At the top of a lift column a toothed belt turns round an idler wheel that stands beside the column. Design what carries the idler's axle. Measure from the axle's height and the column's centre line.

- The column is a 40 mm wide extrusion with an 8 mm T-slot down its middle, taking M6 slot nuts.
- Axle: M8 screw, 90 mm to one side, square to the column's face. Its nut clamps a spacer of 20 mm diameter against the part.
- The belt's mid-plane lies 62 mm from the face on which this part sits. The belt pulls 500 N downwards.
- To tension the belt the part slides up the slot, pushed from below by the tips of two M4 screws, 10 either side of the centre line, 60 below the axle.
- Belt tracking depends on the axle staying square.
- Dry cabinet, 300 a year.

The belt pulls in two awkward ways: 90 mm to the side and 66 mm out of the plate's mid-plane, which lies 4 mm behind the column's face. The second governs. 500 x 66 = 33 N m twists the arm, whose height at the axle is 56 mm. In 8 mm steel that gives about 30 MPa and 0.2° of twist. At 5 mm the twist would be four times as much, and the belt would wander.

So it is a flat 8 mm S235 plate, laser cut. Two 6.6 mm holes stand 90 mm apart over the slot. The sideways moment, 500 x 90 = 45 N m, becomes 500 N at each screw. From a 120 mm high root the outline tapers to 40 mm at the tip, round an 8.4 mm axle hole.

The lower edge is straight where the two jack screws push. Corners have 5 mm radii; the plate is tumbled and zinc plated.

The model, in build123d:

```python
"""Idler plate."""

from build123d import *

SIDES = (-1, 1)
CLEAR = {3: 3.4, 4: 4.5, 5: 5.5, 6: 6.6, 8: 9, 10: 11}
COLUMN_X, LIFT_BELT_X = 170, 260
IDLER_PLATE_T, IDLER_PLATE_SCREW, IDLER_PLATE_HALF = 8, 45, 60


def outline(points):
    """A flat face through the points, taken anticlockwise."""
    area = sum(a[0] * b[1] - b[0] * a[1] for a, b in zip(points, [*points[1:], points[0]]))
    return Face(Wire.make_polygon(points if area > 0 else points[::-1]))


reach, h = LIFT_BELT_X - COLUMN_X, IDLER_PLATE_HALF
with BuildPart() as plate:
    with BuildSketch(Plane.XZ) as shape:
        add(outline([(-18, -h), (18, -h), (reach + 18, -20), (reach + 18, 20), (18, h), (-18, h)]))
        fillet(shape.vertices(), 5)
        with Locations(*[(0, s * IDLER_PLATE_SCREW) for s in SIDES]):
            Circle(CLEAR[6] / 2, mode=Mode.SUBTRACT)
        with Locations((reach, 0)):
            Circle(8.4 / 2, mode=Mode.SUBTRACT)
    extrude(amount=IDLER_PLATE_T / 2, both=True)

result = plate.part
```
